- Guard and body of a toy quadcopter: it keeps four rotors off walls and covers the electronics.
- Datum: craft centre at ground level, nose toward -y.
- Rotors: 203 mm across, axes at (±134, ±134), blades between z = 141 and 151.
- Arms: 8 mm tubes on the diagonals at z = 112; they vibrate and need damping.
- Central frame: y = -82.5 to 78.5, within 45 mm of the middle; its top face is at z = 113.6, and board, wiring and aerial rise to z = 166.
- Two oblong anchors stand on that face at y = -75 and 71, each 5.6 x 13.6 mm and 18 mm high, glued in.
- A thin skin is glued on the back, from y = -118 to 121.
- Whole craft within 600 x 600 x 220 mm; every gram costs flight time.
- 20,000 a year. Expanded bead, if used, is 150 g/l; moulds have no slides.

Bead foam gives way in a knock and makes guard and body in one shot, fused with steam in a closed mould. The mould parts along the widest line of the section, which climbs with the spine, so every face draws but the sides of the hollow under the nose web. These lean back by about 0.2 mm, and the foam gives that much as it leaves the mould.

The four rings have a bore of 243 mm and a section of 15 x 28 mm, from z = 125 to 153, so the blades are covered over their full height round the outside of the craft. Blades and foam stay about 11 mm apart at the closest, beside the spine. Bridges join the rings at the nose, sides and tail, with 5 mm webs behind them.

At 150 g/l a solid body would be heavy, and the electronics need the room. The body is a vault, open below, with a 6 mm crown and walls of 5 mm at the widest line, which thin to between 3 and 4 mm at z = 113, just above the rim. A keel at each end holds a blind pocket for an anchor. The notches for the arms have a radius of 3.8 mm on a tube of 4 mm radius, so the foam grips and damps them.

The model, in CadQuery:

```python
"""Hull."""

import math
import cadquery as cq

ARM_Z = 112
ARM_ANGLES = (-45, -135, 135, 45)
DRAFT = 1.5
RING_C, RING_IN, RING_OUT = 129.5, 121.5, 136.5
RING_LOW, RING_TOP, PARTING, BELLY_Z = 125, 153, 132, 108
RING_MID = (RING_IN + RING_OUT) / 2
SPINE_END = RING_C + RING_MID * math.pi / 2
RING_ROW = (RING_C - RING_OUT, RING_C - RING_IN, RING_LOW, RING_TOP, PARTING, 7, 5)
SPINE = [
    (-SPINE_END, *RING_ROW), (-318, *RING_ROW), (-292, -10, 7, 125, 153, 132, 7, 5), (-262, -15, 4, 125, 153, 132, 6, 5),
    (-231, -18, 2, 126, 156, 133, 4.5, 5), (-200, -23, 3, 133, 162, 141, 3.4, 5), (-165, -23, 14, 143, 172, 150, 2.9, 5),
    (-130, -20, 20, 148, 181, 155, 2.9, 5), (-108, -24, 24, 147, 186, 154, 2.9, 7), (-99, -27, 27, 137, 188, 151, 2.9, 10),
    (-90, -31, 31, 113, 190, 148, 2.9, 14), (-82, -34, 34, BELLY_Z, 191, 145, 2.9, 16), (-60, -42, 42, BELLY_Z, 194, 140, 2.9, 16),
    (-30, -53, 53, BELLY_Z, 195, 134, 2.8, 14), (0, -57, 57, BELLY_Z, 195, 132, 2.6, 12), (20, -55, 55, BELLY_Z, 193, 133, 2.6, 12),
    (40, -48, 48, BELLY_Z, 189, 136, 2.6, 12), (60, -38, 38, BELLY_Z, 184, 140, 2.6, 12), (80, -28, 28, BELLY_Z, 179, 145, 2.7, 12),
    (88, -25, 25, 113, 177, 147, 2.8, 12), (98, -22, 22, 135, 174, 150, 2.9, 8), (108, -19, 19, 143, 172, 150, 3, 6),
    (130, -17, 17, 142, 168, 149, 3.2, 5), (165, -13, 11, 135, 163, 142, 4, 5), (200, -10, 7, 129, 158, 136, 5.5, 5),
    (235, -8, 8, 126, 155, 133, 7, 5), (275, *RING_ROW), (SPINE_END, *RING_ROW)]
SPINE_STEP = 10
SIDE_BRIDGE, NOSE_BRIDGE, TAIL_BRIDGE = (233, 13, 125.4, 148, 131.7), (254, 13, 125.4, 151, 131.7), (197, 14, 135, 151, 140)
WEB_T, SIDE_WEB_Z, NOSE_WEB_Z, TAIL_WEB_Z = 5, 130, 140, 143
SIDE_WEBS = [[(30, -25), (90, -7), (112, 0), (90, 7), (30, 25)], [(150, 0), (190, -15), (226, -42), (226, 42), (190, 15)]]
NOSE_WEB = [(-1, -196), (6, -196), (28, -226), (52, -246), (-1, -246)]
TAIL_WEB = [(-1, 160), (3, 160), (8, 188), (-1, 188)]
SCOOP_R, SCOOP_FROM, SCOOP_TO = 16, (112, 177), (190, 149)  # the hollow between the rear rings: y and z of its floor
FOAM_WALL, FOAM_CROWN, BAY_ENDS, NOTCH_SQUEEZE = 5, 6, (-84, 81), 0.2  # the notches grip the arms and damp them
ANCHOR_Y, ANCHOR_PITCH, KEEL_HALF, KEEL_SPARE = (-75, 71), 8, 7, 11  # unlike distances, so that the hull fits one way round
ANCHOR_W = 5.6
ANCHOR_H = 18
TUBE_D = 8
TUBE_START = 20
BOND_PLAY = 0.1
HUB_T = 1.6
HUB_REACH = 50


def slope(degrees):
    return math.tan(math.radians(degrees))


def block(x0, x1, half, z0, z1, draft):
    """A box from x0 to x1 and half to each side at z0, which narrows toward z1 by the draft."""
    high, long = z1 - z0, x1 - x0
    lean = high * slope(draft)
    return cq.Workplane("XZ", origin=(x0, half, z0)).wedge(
        long, high, 2 * half, lean, lean, long - lean, 2 * half - lean, centered=False)


def even(rows, step, sizes):
    """Rows at even steps, on curves that pass through the given ones and never overshoot them."""
    steps = [math.hypot(b[0] - a[0], max(abs(v - u) for u, v in zip(a[1:sizes + 1], b[1:sizes + 1]))) for a, b in zip(rows, rows[1:])]
    rates = [[(v - u) / h for u, v in zip(a, b)] for a, b, h in zip(rows, rows[1:], steps)]
    slopes = [rates[0], *([2 * p * q / (p + q) if p * q > 0 else 0 for p, q in zip(a, b)] for a, b in zip(rates, rates[1:])), rates[-1]]
    out, count = [], round(sum(steps) / step)
    for i in range(count):
        s, k = i * sum(steps) / count, 0
        while s > steps[k]:
            s, k = s - steps[k], k + 1
        t, h = s / steps[k], steps[k]
        out.append([(1 + 2 * t) * (1 - t) ** 2 * a + t * (1 - t) ** 2 * h * p + t * t * (3 - 2 * t) * b + t * t * (t - 1) * h * q
                    for a, b, p, q in zip(rows[k], rows[k + 1], slopes[k], slopes[k + 1])])
    return [*out, rows[-1]]


def section(plane, u0, u1, z0, z1, mid, upper, lower):
    """A rounded outline, widest at height mid, that leans in from there by the draft. Fullness 2 is an ellipse, 8 nearly square."""
    centre, half, edges = (u0 + u1) / 2, (u1 - u0) / 2, []
    for high, power in ((z1 - mid, upper), (z0 - mid, lower)):
        lean = slope(DRAFT) * abs(high)
        turns = [k * math.pi / 400 for k in range(401)]
        rise = [math.sin(t) ** (2 / power) if 0 < k < 400 else 0 for k, t in enumerate(turns)]
        fine = [cq.Vector(centre + (half - lean * r) * math.copysign(abs(math.cos(t)) ** (2 / power), math.cos(t)), mid + high * r)
                for t, r in zip(turns, rise)]
        run = [0]
        for a, b in zip(fine, fine[1:]):
            run.append(run[-1] + (b - a).Length)
        points = [fine[0]]
        for k in range(1, 16):
            s = run[-1] * k / 16
            i = sum(r <= s for r in run) - 1
            points.append(fine[i] + (fine[i + 1] - fine[i]) * ((s - run[i]) / (run[i + 1] - run[i])))
        points.append(fine[-1])
        ways = [cq.Vector(-lean, way * high).normalized() * (run[-1] / 16) for way in (1, -1)]
        edges.append(cq.Edge.makeSpline(points, tangents=ways, parameters=list(range(17)), scale=False))
    return cq.Wire.assembleEdges(edges).moved(plane.location)


def station(way):
    """The plane across the spine, or across the ring that it runs into."""
    turn, end = max(abs(way) - RING_C, 0) / RING_MID, math.copysign(1, way)
    across = cq.Vector(math.cos(turn), -end * math.sin(turn), 0)
    origin = cq.Vector(RING_C, end * RING_C, 0) - across * RING_C if turn else cq.Vector(0, way, 0)
    return cq.Plane(origin, across, across.cross(cq.Vector(0, 0, 1)))


def bridge(reach, width, low, top, mid):
    """A solid arc across +x, bowed inward, that runs out in the two rings on that side."""
    gap, ring = reach - RING_C, RING_OUT - 0.6
    radius = (gap ** 2 + RING_C ** 2 - ring ** 2) / (2 * (ring - gap))
    half = math.degrees(math.atan2(RING_C, gap + radius))
    pivot = cq.Vector(reach + radius, 0, 0), cq.Vector(reach + radius, 0, 1)
    face = cq.Face.makeFromWires(section(cq.Plane.XZ(), reach - width, reach, low, top, mid, 6, 4))
    return cq.Workplane(obj=cq.Solid.revolve(face, 2 * half, *pivot).rotate(*pivot, -half))


def scoop():
    start, end = (cq.Vector(0, y, z + SCOOP_R) for y, z in (SCOOP_FROM, SCOOP_TO))
    return cq.Workplane(obj=cq.Solid.makeCylinder(SCOOP_R, 100, start, end - start))


def hull_half():
    """The left half of rings, spine, belly, bridges and webs."""
    face = cq.Face.makeFromWires(section(station(-SPINE_END), *RING_ROW))
    ring = cq.Solid.revolve(face, 225, cq.Vector(RING_C, -RING_C, 0), cq.Vector(RING_C, -RING_C, 1))
    rings = (
        cq.Workplane(obj=ring)
        .intersect(cq.Workplane("XZ").rect(600, 600).extrude(300))
        .mirror("XZ", union=True)
    )
    spine = cq.Solid.makeLoft([section(station(row[0]), *row[1:]) for row in even(SPINE, SPINE_STEP, 4)])
    skin = (
        cq.Workplane(obj=spine)
        .union(rings)
        .cut(scoop())
        .union(bridge(*SIDE_BRIDGE))
        .union(bridge(*NOSE_BRIDGE).rotate((0, 0, 0), (0, 0, 1), -90))
        .union(bridge(*TAIL_BRIDGE).rotate((0, 0, 0), (0, 0, 1), 90))
    )
    for z, webs in ((SIDE_WEB_Z, SIDE_WEBS), (NOSE_WEB_Z, [NOSE_WEB]), (TAIL_WEB_Z, [TAIL_WEB])):
        for web in webs:
            skin = skin.union(cq.Workplane("XY", origin=(0, 0, z)).polyline(web).close().extrude(WEB_T))
    return skin.intersect(cq.Workplane("YZ").rect(600, 600).extrude(300))


def bay_section(y, u0, u1, low, top, mid, upper, lower):
    """The body's section less its wall: an arch on two legs that spread by the draft."""
    outline = section(cq.Plane.XZ((0, y, 0)), u0 + FOAM_WALL, u1 - FOAM_WALL, low, top - FOAM_CROWN, mid, upper, lower)
    arch = max(outline.Edges(), key=lambda edge: edge.Center().z)
    high = mid - BELLY_Z + 4
    start, end = arch.startPoint(), arch.endPoint()
    feet = [p + cq.Vector(math.copysign(high * slope(0.7), p.x), 0, -high) for p in (end, start)]
    return cq.Wire.assembleEdges([arch, *cq.Wire.makePolygon([end, *feet, start]).Edges()])


def anchor_form(grow):
    width = ANCHOR_W + 2 * grow
    return cq.Workplane("XY").slot2D(ANCHOR_PITCH + width, width, 90).extrude(ANCHOR_H + grow, taper=1)


def hull_bay():
    """The hollow under the body, with a notch for each arm and a pocket in each keel"""
    fine, seat = even(SPINE, 0.5, 4), ARM_Z + HUB_T
    hollow = cq.Solid.makeLoft([bay_section(*min(fine, key=lambda row: abs(row[0] - y))) for y in range(-88, 89, 8)])
    bay = cq.Workplane(obj=hollow).intersect(
        block(*BAY_ENDS, RING_C, BELLY_Z - 3, 2 * ARM_Z, 1).rotate((0, 0, 0), (0, 0, 1), 90))
    for y in ANCHOR_Y:
        keel = block(abs(y) - KEEL_SPARE, RING_C, KEEL_HALF, seat, 2 * ARM_Z, -0.7)
        bay = bay.cut(keel.rotate((0, 0, 0), (0, 0, 1), math.copysign(90, y)))
        bay = bay.union(anchor_form(BOND_PLAY / 2).translate((0, y, seat)))
    r = TUBE_D / 2 - NOTCH_SQUEEZE
    notch = (
        cq.Workplane("YZ", origin=(HUB_REACH, 0, 0))
        .moveTo(-r, ARM_Z)
        .threePointArc((0, ARM_Z + r), (r, ARM_Z))
        .lineTo(r + 1, BELLY_Z - 2)
        .lineTo(-r - 1, BELLY_Z - 2)
        .close()
        .extrude(KEEL_SPARE + TUBE_START)
    )
    for a in ARM_ANGLES:
        bay = bay.union(notch.rotate((0, 0, 0), (0, 0, 1), a))
    return bay


hull = hull_half().mirror("YZ", union=True).cut(hull_bay())

result = hull
```
